A bypass valve's spring needs a fixed seat that lets oil pass. Zero is the end of the valve body's PA6-GF30 collar, and positive points away from the valve. The collar has a 46.2 mm bore and a 1.6 mm wall, and the part is to be welded into it ultrasonically, with no other fastening. The spring is 30 mm in outside diameter and must rest at 21.7 mm; it pushes with up to 268 N, and the valve's poppet stops against the same surface. The poppet's disc, 41.4 mm across, comes as near as -6.3 mm; a tube on it, up to 23.2 mm across, runs on inside the spring and makes the stop. All this sits inside a tube of 50.4 mm bore. Oil at up to 95 °C must find at least 250 mm² from the collar into the tube. Moulded diameters vary by about 0.2 mm. The line builds 30,000 valves a year.

The spring's seat lies 21.7 mm beyond the collar, and oil has to escape in between, so the part is a basket. It is moulded in PA6-GF30, to weld to a collar of the same kind of plastic, from a gate at the centre of its floor.

The 3 mm floor takes the spring and the poppet's stop. Six legs, up to 7 mm wide and about 2.4 mm thick, join it to a 49.2 mm rim that rests on the collar. At 268 N they carry about 3 MPa in plain tension. Their inner sides form a funnel from 43 to 31.6 mm that leads the spring to its seat.

A tongue reaches 3.5 mm into the collar, short of the poppet's disc. Its 45.8 mm tip pilots it. Behind that, a 1.5 mm band of 46.8 mm melts into the bore, with 0.3 mm of bite a side so that it still welds when the mouldings vary. The weld carries 268 / (π × 46.2 × 1.5) = 1.2 MPa.

The part in CadQuery (millimetres):

```python
"""Spring retainer, drawn from the back of its floor: z points to the valve, and the collar's end, the brief's zero, lies at z = 24.7."""

from math import atan2, cos, radians, sin, sqrt, tan
import cadquery as cq

STEP_H = 10
CAP_T = 0.8
WALL = 2.5
DRAFT = 0.75
ROOT_R = 1
DRUM_BORE = 46.2
COLLAR_H = 10
SEAT_D = 38.8
SEAT_Z = 4.5
POPPET_T = 3
POPPET_FACE_D = 37.8
SPRING_D = 30
SPRING_FITTED = 38
RETAINER_D, RETAINER_BORE, RETAINER_T, FLOOR_D = 49.2, 43, 3, SPRING_D + 1.6
LEGS, LEG_W = 6, 7
TONGUE_H, TONGUE_PLAY, WELD_H, WELD_BITE = 3.5, 0.2, 1.5, 0.3  # the tongue's tip pilots it and traps the flash; its root melts into the collar
FLANGE_Z = STEP_H + CAP_T
CORE_Z = FLANGE_Z + WALL
COLLAR_Z = CORE_Z + COLLAR_H
POPPET_Z = SEAT_Z - (SEAT_D - POPPET_FACE_D) / 2
SPRING_Z = POPPET_Z + POPPET_T
RETAINER_Z = SPRING_Z + SPRING_FITTED + RETAINER_T
RETAINER_H = RETAINER_Z - COLLAR_Z
SLOPE = tan(radians(DRAFT))


def turned(corners):
    """A half section through (radius, z) or (radius, z, corner radius), revolved about z."""
    points = [corner[:2] for corner in corners]
    section = cq.Sketch().polygon(points + points[:1])
    for r, z, radius in (corner for corner in corners if len(corner) == 3):
        section = section.reset().vertices(cq.selectors.NearestToPointSelector((r, z, 0))).fillet(radius)
    return cq.Workplane("XZ").placeSketch(section.reset()).revolve(360, (0, 0, 0), (0, 1, 0))


def retainer_inside():
    """The retainer's floor and the funnel that leads the spring to it; the floor's back lies on z = 0."""
    return [(0, RETAINER_T), (FLOOR_D / 2, RETAINER_T, ROOT_R / 2), (RETAINER_BORE / 2, RETAINER_H - RETAINER_T)]


def star(z, inset):
    """The outline of the floor and legs at height z, drawn in by inset."""
    disc, half, end = FLOOR_D / 2 - ROOT_R / 4 - inset, LEG_W / 2 - inset, RETAINER_D / 2 - inset
    root = ROOT_R + inset
    root_y = half + root
    root_x = sqrt((disc + root) ** 2 - root_y ** 2)
    root_angle = atan2(root_y, root_x)
    step = radians(360 / LEGS)

    def at(x, y, angle):
        return (x * cos(angle) - y * sin(angle), x * sin(angle) + y * cos(angle))

    outline = cq.Workplane("XY", origin=(0, 0, z)).moveTo(end, -half)
    for i in range(LEGS):
        leg, following = i * step, (i + 1) * step
        outline = (
            outline.lineTo(*at(end, half, leg))
            .lineTo(*at(root_x, half, leg))
            .tangentArcPoint(at(disc, 0, leg + root_angle), relative=False)
            .tangentArcPoint(at(disc, 0, following - root_angle), relative=False)
            .tangentArcPoint(at(root_x, -half, following), relative=False)
            .lineTo(*at(end, -half, following))
        )
    return outline.close().val()


rim, tip, weld, pilot = RETAINER_H - RETAINER_T, RETAINER_H + TONGUE_H, DRUM_BORE / 2 + WELD_BITE, DRUM_BORE / 2 - TONGUE_PLAY
outside = [(0, 0), (FLOOR_D / 2 + WALL - ROOT_R, 0, WALL), (RETAINER_BORE / 2 + WALL, rim), (RETAINER_D / 2, rim), (RETAINER_D / 2, RETAINER_H)]
tongue = [(weld, RETAINER_H), (weld, RETAINER_H + WELD_H), (pilot, RETAINER_H + WELD_H + WELD_BITE), (pilot, tip, ROOT_R / 2),
          (RETAINER_BORE / 2 + SLOPE * (tip - rim), tip)]

# floor and legs, with windows between
legs = cq.Workplane(obj=cq.Solid.makeLoft([star(0, rim * SLOPE), star(rim, 0)], True))
retainer = (
    cq.Workplane("XY", origin=(0, 0, rim))
    .circle(RETAINER_D)
    .extrude(RETAINER_H)
    .union(legs)
    .intersect(turned(outside + tongue + retainer_inside()[::-1]))
)

result = retainer
```
